- Seals the electrics of a valve actuator and carries the window of its position indicator. An electrician takes it off to wire the unit.
- Datum: centre of the joint face, z up.
- Housing: a bowed square joint 173 mm wide; O-ring 162 x 2.5 in the housing's own groove; M6 threads at x, y ±66, 9.5 deep.
- Inside: boards and wires up to z 42, within 76 mm of the centre.
- Indicator drum: Ø40.8, on a shaft at x -12, its foot at z 57.5. It stays in place when the cover lifts off.
- Clear dome over the drum, on an O-ring 47 x 2; its hood, Ø75, takes four M3 screws on a 64 mm circle, at 45° to x and y.
- Weather, IP67.
- 3,000 a year.

The cover must pass over the drum with its dome still sealed, so its top has a 43 mm hole, 1.1 mm clear all round. The dome's O-ring lies round that hole in a groove 1.5 mm deep, which squeezes the 2 mm cord by 25 %.

At 56 mm high, the cover ends 1.5 mm below the drum's foot and leaves 50 mm inside for boards and wires, but 44.5 mm under the four M3 bosses. The shell is round like the seal below it, with walls near 4 mm and a 3 mm roof. Die casting in A380 forms it with its draft, and only the joint, the dome's seat and the threads are machined.

Four corner posts take the M6 screws on seats 26 mm up. They are hollowed from below, so that no thick lumps of metal cool slowly.

The M3 threads are blind, in bosses under the roof, and let no water in.

CAD program (CadQuery, mm):

```python
"""Top cover."""

from math import cos, radians, sin, tan
import cadquery as cq

STOCK = 0.5
PITCH = {2.5: 0.45, 3: 0.5, 4: 0.7, 5: 0.8, 6: 1, 8: 1.25, 20: 1.5, 32: 1.5}


def polar(r, angle, centre=(0, 0)):
    return centre[0] + r * cos(radians(angle)), centre[1] + r * sin(radians(angle))


TUB_X = 12
FLANGE_HALF, FLANGE_BOW, CORNER = 86.5, 175, 66
COVER_SCREWS = [(x, y) for x in (-CORNER, CORNER) for y in (-CORNER, CORNER)]
COVER_SEAL_R = 82.25
COVER_R, COVER_STEP, COVER_SEAT, COVER_H = 83.5, 34, 26, 56
HOOD_SCREWS, DOME_SEAL_R, DOME_GROOVE = [polar(32, a) for a in range(45, 360, 90)], 24.5, (2.7, 1.5)
DRUM_HOLE_R = 21.5  # the cover lifts off over the drum, with its dome still sealed


def turn(profile, centre=(0, 0)):
    """Revolves (radius, height) points about a vertical axis; a third number rounds that corner."""
    section = cq.Sketch().polygon([p[:2] for p in profile + profile[:1]])
    for u, v, r in (p for p in profile if len(p) == 3):
        section = section.vertices(cq.selectors.NearestToPointSelector((u, v, 0))).fillet(r).reset()
    return (
        cq.Workplane("XZ", origin=(centre[0], centre[1], 0))
        .placeSketch(section)
        .revolve(360, (0, 0, 0), (0, 1, 0))
    )


def prism(outline, z, height, taper):
    """Raises the outline from z; its walls lean in by the taper."""
    top = outline(height * tan(radians(taper))).moved(cq.Location((0, 0, height)))
    return cq.Workplane("XY", origin=(0, 0, z)).placeSketch(outline(0), top).loft(ruled=True)


def flange_outline(inset=0):
    """The joint with the housing: a square with bowed sides."""
    flange = cq.Sketch().rect(4 * CORNER, 4 * CORNER)
    for a in range(0, 360, 90):
        x, y = polar(FLANGE_BOW - FLANGE_HALF, a)
        flange = (
            flange.push([cq.Location((x, y, 0), (0, 0, 1), a)])
            .circle(FLANGE_BOW - inset, mode="i")
            .reset()
        )
    return flange.vertices().fillet(7 - inset).reset()


def corner_pocket(inset=0, width=2 * CORNER):
    """Cored out of the joint's corner from below, outside the seal"""
    return (
        flange_outline(2 + inset)
        .circle(COVER_SEAL_R + 2.7 + inset, mode="s")
        .push([cq.Location((CORNER, CORNER, 0), (0, 0, 1), 45)])
        .rect(60, width - 2 * inset, mode="i")
        .reset()
        .vertices("not >(1,1,0)")
        .fillet(1 - inset)
        .reset()
    )


def seat_outline(inset=0):
    side = 20 - 2 * inset
    return cq.Sketch().rect(side, side).vertices().fillet(6 - inset).reset()


def top_cover_casting():
    indicator = (-TUB_X, 0)
    cover = cq.Workplane("XY", origin=(0, 0, -STOCK)).circle(2 * CORNER).extrude(10 + STOCK)
    for a in (45, 135):
        cover = cover.union(
            cq.Workplane("XY", origin=(0, 0, -STOCK))
            .transformed(rotate=(0, 0, a))
            .rect(4 * CORNER, 25)
            .extrude(COVER_STEP + STOCK, taper=1.5)
        )  # corner posts
    cover = cover.intersect(prism(flange_outline, -STOCK, COVER_H, 1))
    seat = prism(seat_outline, COVER_SEAT, 10, -3)
    for x in (-CORNER - 4, CORNER + 4):
        for y in (-CORNER - 4, CORNER + 4):
            cover = cover.cut(seat.translate((x, y, 0)))
    cover = (
        cover
        .union(turn([(0, -STOCK), (COVER_R + 0.3, -STOCK), (COVER_R - 0.3, COVER_STEP), (COVER_R - 1.7, COVER_STEP + 1), (COVER_R - 2.3, COVER_H - 4, 8), (50, COVER_H - 2.5), (0, COVER_H - 2.5)]))
        .union(turn([(0, COVER_H - 5), (36.5, COVER_H - 5), (36, COVER_H + STOCK), (0, COVER_H + STOCK)], indicator))
        .cut(turn([(0, -1), (COVER_R - 4, -1), (COVER_R - 5.5, COVER_H - 7.5, 5), (50, COVER_H - 5.5), (0, COVER_H - 5.5)]))
        .cut(turn([(0, COVER_H - 6), (DRUM_HOLE_R + 0.3, COVER_H - 6), (DRUM_HOLE_R, COVER_H + STOCK), (0, COVER_H + STOCK)], indicator))
    )
    for x, y in HOOD_SCREWS:
        cover = cover.union(turn([(0, COVER_H - 11.5), (3.6, COVER_H - 11.5, 1), (4, COVER_H - 4), (0, COVER_H - 4)], (x - TUB_X, y)))
    shallow = prism(corner_pocket, -STOCK, 7, 2)
    deep = prism(lambda inset: corner_pocket(inset, width=18), -STOCK, COVER_SEAT - 3.5, 1.7)
    for a in range(0, 360, 90):
        cover = cover.cut(shallow.rotate((0, 0, 0), (0, 0, 1), a))
        cover = cover.cut(deep.rotate((0, 0, 0), (0, 0, 1), a))
    for a in [corner + way * 4 for corner in range(45, 360, 90) for way in (-1, 1)]:
        cover = cover.cut(turn([(0, COVER_SEAT - 4), (1.8, COVER_SEAT - 4), (1.3, COVER_STEP - 4), (0, COVER_STEP - 4)], polar(87.6, a)))
    for p in COVER_SCREWS:
        cover = cover.cut(turn([(0, COVER_SEAT - 7), (3.6, COVER_SEAT - 7), (3.3, COVER_SEAT + 1), (0, COVER_SEAT + 1)], p))
    return cover


cover = top_cover_casting().intersect(cq.Workplane("XY").circle(2 * CORNER).extrude(COVER_H))

# M3 threads, with their core holes two pitches deeper
cover = (
    cover.copyWorkplane(cq.Workplane("XY", origin=(-TUB_X, 0, COVER_H)))
    .pushPoints(HOOD_SCREWS)
    .hole(3, 7)
    .pushPoints(HOOD_SCREWS)
    .hole(3 - PITCH[3], 7 + 2 * PITCH[3])
)

groove = (
    cq.Workplane("XY", origin=(-TUB_X, 0, COVER_H))
    .circle(DOME_SEAL_R + DOME_GROOVE[0] / 2)
    .circle(DOME_SEAL_R - DOME_GROOVE[0] / 2)
    .extrude(-DOME_GROOVE[1])
)

result = cover.cut(groove)
```
